- Presses a prosthetic elbow's friction ring onto its turntable, so that the elbow turns stiffly on the upper arm.
- Datum: the ring's axis, z = 0 at the underside of its flange.
- Ring: flange 2 mm thick with a 52 mm bore; above it the ring is 65 mm inside, up to z = 14.5.
- Slip washers, 52.4 mm bore, 63 mm outside, 0.5 mm thick, lie under and over the flange. The lower one needs centring.
- Turntable: flat top at z = -0.5, with an M6 thread in its centre and a 3 mm dowel at (0, -16) that reaches z = 2.5.
- An M6 screw with a 10.5 mm head, 3.3 mm high, presses through a disc spring and a washer, both 12 mm across, 2.2 mm together, with 310 N. Nothing may stand above the ring.
- The upper washer drags the disc round with 1.8 N m.
- Sweat may reach it. 400 a year.

All the spring's force has to reach the ring's flange and none the turntable. The underside is therefore relieved inside 49 mm, 0.7 mm above the turntable, so the middle can dish under load without touching.

Outside the relief a 51.9 mm rim passes through the ring and ends 0.2 mm above the turntable. On the way it centres the lower washer. A 64.4 mm flange bears on the upper washer.

Screw, spring and washer sit in a 14 mm counterbore whose floor is 2.8 mm thick. The head ends 0.5 mm below the disc's top at z = 9, well inside the ring.

A blind 3.1 mm hole takes the dowel, so the ring cannot turn the disc and loosen the screw. 1.8 N m at 16 mm is 112 N, about 16 MPa on the hole's wall.

Acetal, turned from bar, carries that and ignores sweat. It does creep, so the screw will need resetting.

CAD program (CadQuery, mm):

```python
"""Clamp disc."""

import cadquery as cq

SLIP_WASHER = 0.5
DISC_PIN = (0, -16)
RING_FLANGE = 2
RING_BORE = 52
DISC_TOP, DISC_FOOT = 9, -0.3
DISC_RELIEF_D, DISC_RELIEF_Z = 49, DISC_FOOT + 0.5  # the disc's middle stays clear of the turntable when the spring dishes it

disc = (
    cq.Workplane("XZ")
    .moveTo(6.6 / 2, DISC_RELIEF_Z)
    .lineTo(DISC_RELIEF_D / 2 - 0.3, DISC_RELIEF_Z)
    .tangentArcPoint((DISC_RELIEF_D / 2, DISC_RELIEF_Z - 0.3), relative=False)
    .lineTo(DISC_RELIEF_D / 2, DISC_FOOT)
    .lineTo((RING_BORE - 0.1) / 2 - 0.2, DISC_FOOT)
    .lineTo((RING_BORE - 0.1) / 2, DISC_FOOT + 0.2)
    .lineTo((RING_BORE - 0.1) / 2, RING_FLANGE + SLIP_WASHER)
    .lineTo(64.4 / 2, RING_FLANGE + SLIP_WASHER)
    .lineTo(64.4 / 2, DISC_TOP - 0.4)
    .lineTo(64.4 / 2 - 0.4, DISC_TOP)
    .lineTo(14 / 2, DISC_TOP)
    .lineTo(14 / 2, 3)
    .lineTo(6.6 / 2, 3)
    .close()
    .revolve(360, (0, 0), (0, 1))
)

pin_hole = cq.Workplane("XY", origin=(*DISC_PIN, DISC_FOOT)).circle(3.1 / 2).extrude(3.5)

result = disc.cut(pin_hole)
```
